Children from five will put together this hollow body, the robot's chest, over a motor that already stands on its base. From the middle of the hem, with y to the rear and z up, it sits on a board of 60 x 72 mm with slots for 12 mm tongues near y ±26. The motor is 20 mm wide and 34 mm deep, up to z 46, and a 14 mm stud on it comes through the top at y -6.5. A moulded neck straddles the top, which must be 27 mm wide at z 48.5. The pull cord leaves through the rear wall at z 35.4, in a brass eyelet with a barrel of 5.4 mm. Arms are glued to the side walls. A hard tug presses the stud rearward on the top with 37 N. Each kit has one, so 50,000 are needed a year.

A single blank leaves a child no loose walls to line up. It is a cross of 0.4 mm card, cut and creased in one stroke: the top in the middle and four walls round it.

The top is 27 x 49 mm. The sides slope by 16.5 mm each, the front by 17 mm and the rear by 6 mm; all four walls stay clear of the motor. Front and rear walls have 8 mm corner flaps that lie inside the side walls. All four walls have hem flaps for the board, and those at front and rear end in tongues that find its slots.

The stud's hole is 14.4 mm. The tug bears on its edge with 37 / (14 x 0.4) = 6.6 MPa, in the plane of the card, where card is strong. The rear wall is punched 5.4 mm for the eyelet.

The part in CadQuery (millimetres):

```python
"""Body. Its origin is the middle of the hem, with z up; the sizes named _Z are heights above the table, 31.5 more than from the hem."""

from math import acos, atan, degrees, hypot, radians, sin, tan
import cadquery as cq

CARD = 0.4
CREASE_R = 0.4
HEM_Z, HEM_W, HEM_D, BODY_H = 31.5, 60, 72, 48.5
TOP_W, TOP_FRONT, TOP_BACK = 27, -19, 30
FLAP_W, FLAP_TAPER, FLAP_INSET, GLUE = 8, 10, 3, 0.05  # glue flaps at the corners and the hem
TONGUE_W, TONGUE_L, TONGUE_TAPER, TONGUE_FOLD = 12, 3, 1.5, 105  # on the front and rear hem flaps: they centre the body on its floor
FLOOR_T = 1.5
CARD_PLAY = 0.2
EYELET_HOLE = 5
EYELET_SHEET = 0.2
CASE_H = 47.5
CASE_TOP = 14.1  # above the drum's axis
STUD_D = 14
STUD_Y = -6.5
GUIDE_Y = 3.5
TOP_Z = HEM_Z + BODY_H
SIDE_INSET, FRONT_INSET, BACK_INSET = (HEM_W - TOP_W) / 2, HEM_D / 2 + TOP_FRONT, HEM_D / 2 - TOP_BACK
FLOOR_Z = HEM_Z - FLOOR_T
BLOCK_Z = FLOOR_Z  # the floor, which is the board under the hem, and the motor both stand on the base
DRUM_Z = BLOCK_Z + CASE_H - CASE_TOP
EYELET_Z, EYELET_PUNCH = DRUM_Z + GUIDE_Y, EYELET_HOLE + 2 * EYELET_SHEET
STUD_HOLE_D = STUD_D + 2 * CARD_PLAY


class Panel:
    def __init__(self, sketch, folds=()):
        self.sketch, self.folds = sketch, folds


class Fold:
    def __init__(self, start, end, angle, panel):
        self.start, self.end, self.angle, self.panel = start, end, angle, panel


def lean(inset):
    return degrees(atan(inset / BODY_H))


def setback(angle):
    """From the sharp outer corner of a fold to where its radius begins."""
    return (CREASE_R + CARD) * tan(radians(angle / 2))


def outline(*corners):
    return cq.Sketch().polygon([*corners, corners[0]])


def fold_edge(plane, fold):
    """The plane of the next panel before it is folded."""
    start, end = plane.toWorldCoords(fold.start), plane.toWorldCoords(fold.end)
    return cq.Plane(end, start - end, plane.zDir)


def axis_height(angle):
    return CARD + CREASE_R if angle > 0 else -CREASE_R


def folded(plane, fold):
    """The plane of the next panel after it is folded."""
    height = axis_height(fold.angle)
    return (
        cq.Workplane(fold_edge(plane, fold))
        .workplane(offset=height)
        .transformed(rotate=(fold.angle, 0, 0))
        .workplane(offset=-height)
        .plane
    )


def crease(plane, fold):
    edge, height = fold_edge(plane, fold), axis_height(fold.angle)
    length = (cq.Vector(fold.end) - cq.Vector(fold.start)).Length
    return (
        cq.Workplane(cq.Plane(edge.origin, edge.xDir, -edge.yDir))
        .rect(length, CARD, centered=False)
        .revolve(abs(fold.angle), (0, height), (1 if fold.angle > 0 else -1, height))
    )


def fold_up(panel, plane):
    """A panel with its creases and all that hangs on them."""
    part = cq.Workplane(plane).placeSketch(panel.sketch).extrude(CARD)
    for fold in panel.folds:
        part = part.union(crease(plane, fold)).union(fold_up(fold.panel, folded(plane, fold)))
    return part


def tapered(length, width, taper):
    return outline((0, 0), (length, 0), (length - taper, width), (taper, width))


def flap(start, end, angle, tongue=False):
    """A tapered glue flap on an edge, clear of both its ends; a tongue is folded the other way from its free edge."""
    way = (cq.Vector(end) - cq.Vector(start)).normalized() * FLAP_INSET
    start, end = cq.Vector(start) + way, cq.Vector(end) - way
    length = (end - start).Length
    root = [((length + side * TONGUE_W) / 2, FLAP_W) for side in (1, -1)]
    folds = [Fold(*root, -TONGUE_FOLD, Panel(tapered(TONGUE_W, TONGUE_L, TONGUE_TAPER)))] if tongue else []
    return Fold(start, end, angle, Panel(tapered(length, FLAP_W, FLAP_TAPER), folds))


def wall(top_start, top_end, inset, end_inset, start_inset, flaps=False, hole_z=None):
    """One wall of the body, on the sharp top edge top_start -> top_end; the insets are its own and its neighbours'."""
    top_angle, hem_angle = 90 - lean(inset), 90 + lean(inset)
    top_start, top_end = cq.Vector(top_start), cq.Vector(top_end)
    slope, top_length = hypot(inset, BODY_H), (top_end - top_start).Length
    upper, lower = setback(top_angle), slope - setback(hem_angle)
    corner = degrees(acos(sin(radians(lean(inset))) * sin(radians(lean(end_inset)))))
    trim = (CARD + GLUE) / sin(radians(corner)) + setback(corner) if flaps else 0  # corner flaps lie inside the side walls
    clear = FLAP_INSET / 2  # the crease stops short of the top's corners

    def out(neighbour, down):
        return neighbour * down / slope - trim * hypot(1, neighbour / slope)

    corners = [(-clear - out(end_inset, upper), 0), (top_length - clear + out(start_inset, upper), 0),
               (top_length - clear + out(start_inset, lower), lower - upper), (-clear - out(end_inset, lower), lower - upper)]
    sketch = outline(*corners)
    if hole_z:
        hole = (top_length / 2 - clear, (TOP_Z - hole_z) * slope / BODY_H - upper)
        sketch = sketch.push([hole]).circle(EYELET_PUNCH / 2, mode="s").reset()
    folds = [flap(corners[2], corners[3], hem_angle, tongue=flaps)]
    if flaps:
        folds += [flap(corners[1], corners[2], corner), flap(corners[3], corners[0], corner)]
    edge = cq.Plane(top_end, top_start - top_end, (0, 0, 1))
    return Fold(edge.toWorldCoords((top_length - clear, -upper)), edge.toWorldCoords((clear, -upper)), top_angle, Panel(sketch, folds))


def body_net():
    """The top, seen from inside, with the four walls round it."""
    x, front, back = TOP_W / 2, -TOP_FRONT, -TOP_BACK
    walls = [wall((x, front), (-x, front), FRONT_INSET, SIDE_INSET, SIDE_INSET, flaps=True),
             wall((-x, front), (-x, back), SIDE_INSET, BACK_INSET, FRONT_INSET),
             wall((-x, back), (x, back), BACK_INSET, SIDE_INSET, SIDE_INSET, flaps=True, hole_z=EYELET_Z),
             wall((x, back), (x, front), SIDE_INSET, FRONT_INSET, BACK_INSET)]
    top = (
        outline(*[(p.x, p.y) for fold in walls for p in (fold.start, fold.end)])
        .push([(0, -STUD_Y)])  # for the motor's stud, under the neck
        .circle(STUD_HOLE_D / 2, mode="s")
        .reset()
    )
    return Panel(top, walls)


BODY_TOP = cq.Plane((0, 0, BODY_H), (1, 0, 0), (0, 0, -1))

result = fold_up(body_net(), BODY_TOP)
```
